Each track wheel of a mower turns between two steel plates, and needs a fixed axle that also clamps the plates together. Twelve a machine, 3,600 a year.

Measure from midway between the plates' outer faces, which are 121.1 mm apart. The plates are 6.35 and 4.76 mm thick, with 110 mm between them and 20.3 mm holes. Wheel, bearings and spacers go in as one stack, 109.4 mm long with a 20.5 mm bore. The axle is then pushed through from the side, and must draw the plates in until that play is gone.

The wheel's load is up to 3.5 kN, shared by bearings whose centres lie 24 mm inside the plates. Inboard, a frame wall stands 35 mm from the plate. Wet, gritty surroundings; the axle has to come out again after years.

A stud can go in by either end, and its two nuts draw the plates together. It has a plain 19.98 mm seat with an M16 thread at each end for a washer and a lock nut. It is turned from C45 bar, the seat in one pass so that both ends are in line, and zinc plated so that it comes out again.

Half the load at 24 mm from the plate gives 1,750 × 0.024 = 42 N m. On a modulus of 783 mm³ that is 54 MPa, low for C45.

The seat is 119.1 mm long, so it ends 1 mm inside each plate's outer face. The washers therefore press on the plates and not on the axle's shoulders, and the nuts can close the 0.6 mm of play. Each threaded end is 27 mm long. It stands 26 mm out from the plate, enough for washer and lock nut and clear of the frame wall. Both ends are alike, so it fits either way round.

The part in FreeCAD (millimetres):

```python
"""Wheel axle."""

import FreeCAD as App
import Part
from FreeCAD import Vector

PLATE = 4.76
QUARTER = 6.35
SLIP = 0.02
TRACK_X = 387
PLATE_GAP = 110
INNER_X, OUTER_X = TRACK_X - PLATE_GAP / 2 - QUARTER, TRACK_X + PLATE_GAP / 2 + PLATE  # the track frame's two outer faces
AXLE_D, AXLE_THREAD, AXLE_END = 20, 16, 27


def spin(profile):
    """Revolves a half section of (diameter, z) about z."""
    points = [Vector(d / 2, 0, z) for d, z in profile]
    face = Part.Face(Part.makePolygon(points + points[:1]))
    return face.revolve(Vector(0, 0, 0), Vector(0, 0, 1), 360)


grip = OUTER_X - INNER_X

shoulder, d = grip / 2 - 1, AXLE_D - SLIP
end = shoulder + AXLE_END
half = [(d, shoulder - 1), (d - 2, shoulder), (AXLE_THREAD, shoulder), (AXLE_THREAD, end - 1.5), (AXLE_THREAD - 3, end), (0, end)]
axle = spin(half + [(d, -z) for d, z in half[::-1]])

result = axle
Part.show(result)
```
